This ring sits on the shoulder reducer of a robot arm, holds its output seal and is the fixed half of the end stop. Heights are from the reducer's flange, angles from the wall's normal.
- Reducer nose Ø119.96, 6 high, sealed at the flange by a 2 mm O-ring; turning output Ø100 with a 100 × 115 × 9 seal.
- Twelve M6 screws on Ø134, at 15° and every 30°, clamp ring and reducer to the base. Four Ø8 dowels on Ø137 at 60, 120, 240 and 330° stand 8.5 high.
- Room: Ø150.5 up to 10 high. The arm passes at 18, with lanes 7.8 wide and 8 deep at radii 61.5 and 69.5.
- Stop noses in the lanes, at 17.5 to 25.5, sit ±99.5° (inner) and ±80.5° (outer) from the arm; both must touch at ±90.5° of swing.
- Runaway: 29 kN in each lane at once.
- 100 a year.

The runaway decides the material. I make the two stop dogs one piece with the ring, since screwed-on dogs would hang on small screws. One dog stands at 0° in the inner lane, the other at 180° in the outer. Each is 7 mm wide, 8.5 high and 18° long, which just fits between the screw heads' counterbores.

At the inner dog, 29 kN over 7 × 19.3 mm is 215 MPa of shear, and its 4.5 mm lever adds 300 MPa of bending. Aluminium 6061 would yield, so it is 42CrMo4, turned for the seal seat, pilot and O-ring groove, then milled round the dogs.

The ring is 149 mm across and 17 high, which leaves 1 mm under the arm. Screw heads are sunk 7 mm to stay out of the arm's way. The dowel holes are 8.1 mm: the bore centres the ring, and the dowels act only if it slips. Zinc plating keeps off rust.

The part in build123d (millimetres):

```python
"""Shoulder ring. Holds the output seal. The stop's dogs are one piece with it: a runaway's 29 kN give 215 MPa of shear and 300 of bending. The screws' friction takes 1900 of its 3800 N m; the ring slips by 0.4 at most, and each dowel takes 7 kN"""

import math
from build123d import *

LEAD = 0.5  # lead-in chamfer
CLEAR = {3: 3.4, 4: 4.5, 5: 5.5, 6: 6.6, 8: 9}
COUNTERBORE = {3: 6, 4: 8, 5: 10, 6: 11}
GROOVE_W = 2.7
GROOVE_H = 1.5
DOWEL_L = {"wall": 12, "reducer seat": 11, "ring": 9, "arm": 11, "torque post": 10.5, "tool": 10, "flange": 7, "tip ring": 5, "zero": 4.5}  # blind dowel holes
SEAT_1_Z = 152
CASE_1_T = 16
PILOT_1_D = 120
CASE_1_NOSE = 12
CASE_1_BOLTS = (134, [15 + 30 * k for k in range(12)])  # bolt circle and angles
RING_DOWELS = (137, [60, 120, 240, 330])
RING_DOWEL_WAY_D = 8.1
SEAL_D = 115
SEAL_T = 9
SEAL_LIP_D = 104
RING_D, RING_H, RING_HEAD_DEPTH = 149, 17, 7  # shoulder ring
STOP_R = 65.5
STOP_LANE_W = 8
DOG_W = 7
DOG_H = 8.5
DOG_ARC = 18
FLOOR_Z = 192
BOSS_1_H = 6
OUTPUT_1_Z = FLOOR_Z - BOSS_1_H
RING_Z = SEAT_1_Z + CASE_1_T


def sin(a):
    return math.sin(math.radians(a))


def cos(a):
    return math.cos(math.radians(a))


def tan(a):
    return math.tan(math.radians(a))


def spots(pattern, x=0):
    """The places of a bolt circle (diameter, angles) whose centre lies at x."""
    return [(x + pattern[0] / 2 * cos(a), pattern[0] / 2 * sin(a)) for a in pattern[1]]


def on_top(places, z):
    """Places on a face that looks up."""
    return [Pos(x, y, z) for x, y in places]


def under(places, z):
    """Places on a face that looks down."""
    return [Pos(x, y, z) * Rot(180, 0, 0) for x, y in places]


def chamfered(corners):
    """Corners (d, z) or (d, z, chamfer) of a turned section as plain (r, z) points."""
    points, result = [Vector(c[0] / 2, c[1]) for c in corners], []
    for k, corner in enumerate(corners):
        p = points[k]
        ends = [p + (points[n % len(points)] - p).normalized() * corner[2] for n in (k - 1, k + 1)] if len(corner) > 2 else [p]
        result += [(q.X, q.Y) for q in ends]
    return result


def half_section(corners):
    """The face that is revolved into a turned piece."""
    return Face(Wire.make_polygon([(r, 0, z) for r, z in chamfered(corners)]))


def sector(r, width, start, end, corner=0):
    """Part of a ring about the origin, between two angles."""
    outer, inner = (Edge.make_circle(r + s * width / 2, start_angle=min(start, end), end_angle=max(start, end)) for s in (1, -1))
    face = Face(Wire([outer, Edge.make_line(outer @ 1, inner @ 1), inner, Edge.make_line(inner @ 0, outer @ 0)]))
    face = face.fillet_2d(corner, face.vertices()) if corner else face
    return face if face.normal_at().Z > 0 else -face


def bore(*steps, point=False):
    """Cuts a hole of these (diameter, depth) steps at the current places; point: it ends in a drill's cone."""
    d, depth = steps[-1]
    corners = [(0, 0), *((a, -b) for a, b in steps), (0, -depth - point * d / 2 * tan(20))]
    add(Solid.revolve(half_section(corners), 360, Axis.Z), mode=Mode.SUBTRACT)


def counterbored_hole(m, head_depth, depth):
    bore((COUNTERBORE[m], 0), (COUNTERBORE[m], head_depth), (CLEAR[m], head_depth), (CLEAR[m], depth))


def dowel_hole(d, depth, blind=True):
    """Reamed H7, with a lead-in."""
    tail = [(d - 0.2, depth), (d - 0.2, depth + 1)] if blind else []
    bore((d + 2 * LEAD, 0), (d, LEAD), (d, depth), *tail, point=blind)


RING_PILOT_H = OUTPUT_1_Z - CASE_1_NOSE - RING_Z + LEAD
INNER_LANE, OUTER_LANE = STOP_R - STOP_LANE_W / 2, STOP_R + STOP_LANE_W / 2
DOGS = [(INNER_LANE, 0), (OUTER_LANE, 180)]  # radius, and angle from the wall's normal

with BuildPart() as ring:
    gland = PILOT_1_D + 2 * GROOVE_W
    revolve(half_section([(gland, 0), (RING_D, 0, LEAD), (RING_D, RING_H, LEAD), (SEAL_D, RING_H, LEAD), (SEAL_D, RING_H - SEAL_T), (SEAL_LIP_D, RING_H - SEAL_T),
                          (SEAL_LIP_D, RING_PILOT_H), (PILOT_1_D, RING_PILOT_H), (PILOT_1_D, GROOVE_H, 0.3), (gland, GROOVE_H)]), Axis.Z)
    with Locations(on_top(spots(CASE_1_BOLTS), RING_H)):
        counterbored_hole(6, RING_HEAD_DEPTH, RING_H)
    with Locations(under(spots(RING_DOWELS), 0)):
        dowel_hole(RING_DOWEL_WAY_D, DOWEL_L["ring"])
    extrude([Plane.XY.offset(RING_H) * sector(r, DOG_W, a - DOG_ARC / 2, a + DOG_ARC / 2) for r, a in DOGS], amount=DOG_H)

result = ring.part
```
